The cloth cover of a rescue boat is drawn tight by a cord, and each end of the cord is made fast on the transom. Guards do this by hand, often with cold fingers.

Datum: the middle between two 4.5 mm holes in the transom, which lie 16 mm apart on a level line.
- Cord: 4 mm, tightened by hand to about 150 N, wound round and over.
- M4 screws with 7.6 mm heads go through to nuts inside the hull.
- The transom is 2.3 mm plastic, flat here.
- The cover's edge begins 30 mm outboard of the datum; the deck's rim is 29 mm above it.
- Swimmers may brush against it.
- Sun, salt water, sand.
- Two a boat, 400 a year.

The cord needs two horns to wind on, with room beneath them. I sinter the piece in PA12: a mould that opens along the screws would need slides for the undercut below the horns, one that opens across them would need slides for the screw holes, and 400 a year don't repay either.

The horns span 52 mm, so they end 4 mm short of the cover's edge. Between their underside and the base there is 5 mm, for a 4 mm cord. The base is 32 x 15 mm and 3 mm thick, and spreads the load on the thin transom.

Both screws run through the full 14 mm height, so they hold horns, neck and base together in compression. The top stays flat round their heads.

A pull of 150 N, 7 mm out from the neck, bends a horn that is 6 mm deep and about 10.7 mm wide there: roughly 18 MPa, with the rounded edges counted. Rounded tips and a 2 mm radius along the top are kind to hands and cloth. The horns' lower edges have a 1 mm radius all round, as the cord turns up round them and fingers tuck it under: square edges would chafe the cord and scrape cold fingers.

The part in CadQuery (millimetres):

```python
"""Cleat. The origin is the datum, on the transom's outer face: X runs level, Y up the transom and Z out of it."""

import cadquery as cq

CLEAT_L = 52
CLEAT_H = 14
CLEAT_SCREWS = 16

foot = cq.Workplane("XY").slot2D(CLEAT_SCREWS + 16, 15).extrude(3)
stem = cq.Workplane("XY").slot2D(CLEAT_SCREWS + 9, 9).extrude(CLEAT_H - 2)

horns = (
    cq.Workplane("XY", origin=(0, 0, CLEAT_H - 6))
    .polyline([(-CLEAT_L / 2, -3), (0, -7.5), (CLEAT_L / 2, -3), (CLEAT_L / 2, 3), (0, 7.5), (-CLEAT_L / 2, 3)])
    .close()
    .extrude(6)
    .edges("|Z and (<Y or >Y)").fillet(60)
    .edges("|Z and (<X or >X)").fillet(3)
    .faces(">Z").edges().fillet(2)
    .faces("<Z").edges().fillet(1)  # the horns' lower edges, where the cord turns up
)

cleat = (
    foot.union(stem)
    .union(horns)
    .faces(">Z")
    .workplane(origin=(0, 0, 0))
    .rarray(CLEAT_SCREWS, 1, 2, 1)
    .hole(4.5)
)

result = cleat
```
